- Turns a toothed belt from a printer's drive shaft, and slides along that shaft when the paper width is set.
- Datum: shaft axis, z = 0 at the belt's centre.
- Shaft: 8 mm square, corners broken 0.3 mm.
- Bearings: plain ⌀12.2 mm holes in polycarbonate walls, z 4.3 to 6.7 and −4.3 to −6.5.
- Belt: 7.8 mm wide, 20 teeth a turn on a 20.21 mm pitch circle; inner face at radius 9.9 mm. Teeth are 0.9 mm high, 1.4 mm wide at the pitch line, 1.31 mm at the inner face and 0.9 mm at the tip. Every fourth is 0.6 mm wider and sits under a feed pin.
- Torque: 0.05 N·m, both directions, without lubricant.
- The operator must see from the outer end where a feed pin stands. A mirror-image unit uses the same pulley the other way round.
- 100,000 a year for this unit.

Dry running against polycarbonate points to acetal, injection moulded. A 12 mm hub, 13.4 mm long, passes through both walls with 0.2 mm of play. The toothed middle is 8 mm wide, so the walls trap it with 0.3 mm each side.

The square bore is 8.15 mm at mid-length and widens by 0.5° toward both ends for release from the mould. Its 0.4 mm corner radii clear the shaft's broken corners, but the hub wall there is only 0.40 mm at mid-length and about 0.34 mm at the ends. This is the thinnest place in the part.

Annular recesses from both sides leave a 1.8 mm web and a rim of about 1.5 mm under the grooves, avoiding a solid, slow-cooling ring. Five of the 20 grooves are wider, to take the belt's wide teeth. A 1.2 mm pip, 0.7 mm high, lines up with one of them. It stands on both ends, so it shows in either unit.

CAD program (FreeCAD, mm):

```python
"""Drive pulley."""

import math

import FreeCAD as App
import Part
from FreeCAD import Vector

DRAFT, LEAST_DRAFT = 1, 0.5
PLAY = 0.2
EDGE = 0.2
PIN_PITCH = 12.7
CORD = 0.4
TEETH_PER_PIN = 4
WHEEL_TEETH = 20
TOOTH_HEIGHT, TOOTH_ROOT, TOOTH_TIP = 0.9, 1.4, 0.9
KEY = 0.6  # the tooth under each pin is so much wider, and fits only every fourth groove of the wheels
TOOTH_PITCH = PIN_PITCH / TEETH_PER_PIN
PITCH_R = WHEEL_TEETH * TOOTH_PITCH / (2 * math.pi)
BELT_IN = PITCH_R - CORD / 2
SQUARE = 8.15  # slides on the printer's 8 mm square drive shaft, whose corners are broken 0.3
SQUARE_CORNER = 0.4  # leaves the hub a wall at the corners
HUB_D, HUB_LENGTH = 12, 13.4
MARK_AT, MARK_D, MARK_HEIGHT = 5, 1.2, 0.7  # one raised timing mark, in line with a pin
EJECTOR_D, EJECTOR_DEPTH = 0.8, 0.05  # the faint print of an ejector, opposite the mark
PULLEY_WIDTH, PULLEY_RIM_R, PULLEY_WEB = 8, 7.4, 1.8
ROOT_R = BELT_IN - TOOTH_HEIGHT - 0.1

ORIGIN, Z_AXIS = Vector(0, 0, 0), Vector(0, 0, 1)


def prism(points, direction):
    """Extrudes the closed polygon through the points"""
    return Part.Face(Part.makePolygon(points + points[:1])).extrude(direction)


def toothed_wheel(width):
    """Makes the toothed middle; one of the wide grooves points to -X"""
    wheel = Part.makeCylinder(BELT_IN, width, Vector(0, 0, -width / 2))
    for i in range(WHEEL_TEETH):
        wider = KEY if i % TEETH_PER_PIN == 0 else 0
        floor, mouth = (TOOTH_TIP + wider + PLAY / 2) / 2, (TOOTH_ROOT + wider + PLAY / 2) / 2
        groove = prism(
            [
                Vector(ROOT_R, -floor, -width),
                Vector(BELT_IN + 0.1, -mouth, -width),
                Vector(BELT_IN + 0.1, mouth, -width),
                Vector(ROOT_R, floor, -width),
            ],
            Vector(0, 0, 2 * width),
        )
        floor_edges = [
            e for e in groove.Edges
            if e.BoundBox.ZLength > width and e.BoundBox.XMax < BELT_IN
        ]
        groove = groove.makeFillet(EDGE, floor_edges)
        wheel = wheel.cut(groove.rotated(ORIGIN, Z_AXIS, 180 + i * 360 / WHEEL_TEETH))
    return wheel


pulley = toothed_wheel(PULLEY_WIDTH).fuse(
    Part.makeCylinder(HUB_D / 2, HUB_LENGTH, Vector(0, 0, -HUB_LENGTH / 2))
).removeSplitter()

# coring and square bore, drafted from the middle
core_depth = (PULLEY_WIDTH - PULLEY_WEB) / 2
core_draft = core_depth * math.tan(math.radians(DRAFT))
core_profile = Part.makePolygon([
    Vector(HUB_D / 2, 0, PULLEY_WIDTH / 2),
    Vector(PULLEY_RIM_R, 0, PULLEY_WIDTH / 2),
    Vector(PULLEY_RIM_R - core_draft, 0, PULLEY_WEB / 2),
    Vector(HUB_D / 2 + core_draft, 0, PULLEY_WEB / 2),
    Vector(HUB_D / 2, 0, PULLEY_WIDTH / 2),
])
core = Part.Face(core_profile).revolve(ORIGIN, Z_AXIS, 360)
core = core.makeFillet(2 * EDGE, [e for e in core.Edges if e.BoundBox.ZMax < PULLEY_WEB])

# two crossed slabs with a quarter cone in each corner
bore_depth = HUB_LENGTH / 2
bore_draft = bore_depth * math.tan(math.radians(LEAST_DRAFT))
corner_at = SQUARE / 2 - SQUARE_CORNER
slab = prism(
    [
        Vector(-SQUARE / 2, -corner_at, 0),
        Vector(SQUARE / 2, -corner_at, 0),
        Vector(SQUARE / 2 + bore_draft, -corner_at, bore_depth),
        Vector(-SQUARE / 2 - bore_draft, -corner_at, bore_depth),
    ],
    Vector(0, 2 * corner_at, 0),
)
corner = Part.makeCone(
    SQUARE_CORNER, SQUARE_CORNER + bore_draft, bore_depth,
    Vector(corner_at, corner_at, 0), Z_AXIS, 90,
)
bore = slab.multiFuse(
    [slab.rotated(ORIGIN, Z_AXIS, 90)]
    + [corner.rotated(ORIGIN, Z_AXIS, i * 90) for i in range(4)]
).removeSplitter()
for tool in (core, bore):
    pulley = pulley.cut(tool).cut(tool.mirror(ORIGIN, Z_AXIS))

# the timing mark stands on both ends, since the mirror-image unit takes the same pulley
mark_top = HUB_LENGTH / 2 + MARK_HEIGHT
pulley = pulley.fuse(
    Part.makeCylinder(MARK_D / 2, 2 * mark_top, Vector(-MARK_AT, 0, -mark_top))
)
pulley = pulley.cut(
    Part.makeCylinder(
        EJECTOR_D / 2, EJECTOR_DEPTH, Vector(MARK_AT, 0, HUB_LENGTH / 2 - EJECTOR_DEPTH)
    )
)

result = pulley.removeSplitter()
Part.show(result)
```
